A landing leg of 22 mm tube has to be held under the front left corner of a drone's frame. Taking the corner's centre on its flat underside as datum, the leg's axis starts 9.5 mm aft and 3 mm inboard and runs down leaning 6° aft and 8° outward; the tube begins 8 mm down that axis and has a 5.5 mm cross hole, square to the skid's plane, at 42 mm. The underside is flat but for three pockets 1.5 mm deep: the outer front one runs from 14 mm forward to 4 mm aft of the datum and from 14 mm outboard to 8 mm inboard, and ribs at least 6 mm wide part it from the other two. Two M5 bolts come down through the frame, one 39 mm aft of the datum and one 39 mm inboard, and stand out 7 mm; a hard landing brings 380 N and about 40 N m, the leg pushing the outer front corner upward, in spray and washing water, and 1,000 pieces are wanted a year.

Two leaning angles, a flange and a sleeve in one piece suit a die casting in A380; from solid, most of the block would be cut away.

The flange is 6.5 mm thick and tapped, so the frame's own bolts hold it without nuts. It reaches out past the datum toward the outer corner, because the landing pivots on that side. The flange's own corner hangs over the frame's pocket and bears on nothing, so it pivots on the ribs beside the pocket: with the bolts about 38 and 26 mm from the line across them, 40 N m puts some 1.2 kN on the two together.

The sleeve goes 60 mm down the leg and so grips 52 mm of tube. It is 30.5 mm across at the top and tapers by 1° a side to leave the die. The core is cast slightly small and conical, then bored to 22.25 mm for an easy fit on the tube. Flats on both sides give the cross bolt's head and nut a seat. Even at that hole the bending stays under 40 MPa. A 2 mm fillet runs round the sleeve under the flange, because a landing bends the flange just there, and the casting could crack from a sharp inside corner. It stops only outboard, where the flange's own side slopes into the sleeve. Paint keeps the fertiliser off.

The part in build123d (millimetres):

```python
"""Front left socket. The origin is where the leg's axis meets the frame's underside, 9.5 aft and 3 inboard of the datum; z points up the leg, x inboard and y forward."""

import math
from functools import cache
from build123d import *

CUT = Mode.SUBTRACT
DRAFT = 1
SIDES = (-1, 1)  # left, right
CORNERS = [(end, side) for end in (-1, 1) for side in SIDES]
CLEAR = {3: 3.4, 4: 4.5, 5: 5.5, 6: 6.6}  # holes that screws pass
FRAME_AT, FRAME_PITCH = (16, 0, 466), 12
NODE_X, NODE_Y = 245.5, 147.5  # where the beams' centre lines cross
NODE_H = 68
NODE_BOLT = 39
SKID_LEAN = 8
LEG_AT = (9.5, 3)
LEG_RAKE = (6, 15)
LEG_BOLT = 42
LEG_FLANGE = [(-11, -14, 10), (50, -12, 8), (50, 8, 8), (9, 50, 8), (-11, 50, 8)]
SOCKET_D, SOCKET_L, SOCKET_BORE, SOCKET_T = 30.5, 60, 22.25, 6.5
SOCKET_FILLET = 2  # round the sleeve under the flange, where a landing bends it


def corner_arcs(points, r=0):
    """For each corner (x, y) or (x, y, radius) of an outline: where its arc starts, its middle, its end, and its radius (negative clockwise)."""
    spots, out = [Vector(p[0], p[1]) for p in points], []
    for k, here in enumerate(spots):
        radius = points[k][2] if len(points[k]) > 2 else r
        back, on = (spots[k - 1] - here).normalized(), (spots[(k + 1) % len(spots)] - here).normalized()
        half = math.radians(back.get_angle(on)) / 2
        reach = radius / math.tan(half)
        middle = here + (back + on).normalized() * (radius / math.sin(half) - radius) if radius else here
        out.append((here + back * reach, middle, here + on * reach, math.copysign(radius, on.cross(back).Z)))
    return out


def laid(wire, z, on):
    face = Face(wire)
    return (on.location if isinstance(on, Plane) else on) * Pos(0, 0, z) * (face if face.normal_at().Z > 0 else -face)


def outline(points, r=0, z=0, on=Plane.XY):
    arcs, edges = corner_arcs(points, r), []
    for (a, middle, b, radius), following in zip(arcs, arcs[1:] + arcs[:1]):
        if radius:
            edges.append(Edge.make_three_point_arc(a, middle, b))
        if (following[0] - b).length > 1e-6:
            edges.append(Edge.make_line(b, following[0]))
    return laid(Wire(edges), z, on)


def box_points(w, h, r=0, at=(0, 0)):
    return [(at[0] + sx * w / 2, at[1] + sy * h / 2, r) for sx, sy in ((-1, -1), (1, -1), (1, 1), (-1, 1))]


def polar(r, angle, at=(0, 0)):
    return (at[0] + r * math.cos(math.radians(angle)), at[1] + r * math.sin(math.radians(angle)))


def oblong(w, h, r=0, at=(0, 0), z=0, on=Plane.XY):
    return outline(box_points(w, h, r, at), z=z, on=on)


def disc(d, at=(0, 0), z=0, on=Plane.XY):
    return laid(Wire.make_circle(d / 2, Plane((at[0], at[1], 0))), z, on)


FRAME = Pos(*FRAME_AT) * Rot(0, FRAME_PITCH, 0)


def gear_plane(side):
    """The skid's plane: x along the frame, y up the legs."""
    return FRAME * Pos(0, side * (NODE_Y - LEG_AT[1]), -NODE_H / 2) * Rot(90 + side * SKID_LEAN, 0, 0)


def down_leg(end, length):
    return Vector(*polar(length, LEG_RAKE[end > 0] - 90, (end * (NODE_X - LEG_AT[0]), 0)))


GEARS = [gear_plane(side) for side in SIDES]
LEG_SOCKETS = [GEARS[side > 0] * Plane(down_leg(end, 0), (0, 0, end), down_leg(end, 0) - down_leg(end, 1)).location for end, side in CORNERS]
ABOVE_X = Plane.YZ.location
NODE_BOLTS = [(NODE_BOLT, 0), (0, NODE_BOLT)]
SOCKET_SEATS = {end: LEG_SOCKETS[k].inverse() * FRAME * Pos(end * NODE_X, end * NODE_Y, -NODE_H / 2) * Rot(0, 0, 90 + 90 * end) for end, k in ((-1, 0), (1, 3))}


def sleeve_fillets(end):
    """One round the sleeve and one round its flats, within the flange's sloping sides; each is sunk a little in the casting, so that it joins cleanly."""
    seat, fillets = SOCKET_SEATS[end], []
    for sunk, section in ((0.02, disc(SOCKET_D - 0.04, z=8)), (0.05, oblong(SOCKET_D + 1.9, 12.9, 2, z=8))):
        with BuildPart() as foot:
            extrude(-oblong(150, 150, z=20, on=seat), SOCKET_T + 20 - sunk)
            extrude(-section, SOCKET_L, taper=DRAFT)
            fillet([edge for face in foot.faces() for wire in face.inner_wires() for edge in wire.edges()], SOCKET_FILLET)
            extrude(-outline(LEG_FLANGE, z=10 * sunk, on=seat), SOCKET_T + 10 * sunk + 2 * SOCKET_FILLET, taper=21, mode=Mode.INTERSECT)
        fillets.append(foot.part)
    return fillets


@cache
def socket_casting(end):
    with BuildPart() as casting:
        extrude([-disc(SOCKET_D, z=8), -oblong(SOCKET_D + 2, 13, 2, z=8)], SOCKET_L + 8, taper=DRAFT)
        add(sleeve_fillets(end))
        split(bisect_by=Plane(SOCKET_SEATS[end]), keep=Keep.BOTTOM)
        extrude(-outline(LEG_FLANGE, on=SOCKET_SEATS[end]), SOCKET_T, taper=21)
        extrude(disc(SOCKET_BORE - 0.4, z=-SOCKET_L), SOCKET_L + 10, taper=0.75, mode=CUT)
    return casting.part


@cache
def leg_socket(end):
    with BuildPart() as socket:
        add(socket_casting(end))
        extrude(disc(SOCKET_BORE), SOCKET_L + 1, both=True, mode=CUT)
        extrude(disc(CLEAR[5], (0, -LEG_BOLT), on=ABOVE_X), SOCKET_D, both=True, mode=CUT)
        extrude([disc(5, at, on=SOCKET_SEATS[end]) for at in NODE_BOLTS], -SOCKET_T - 1, mode=CUT)
    return socket.part


result = leg_socket(-1)
```
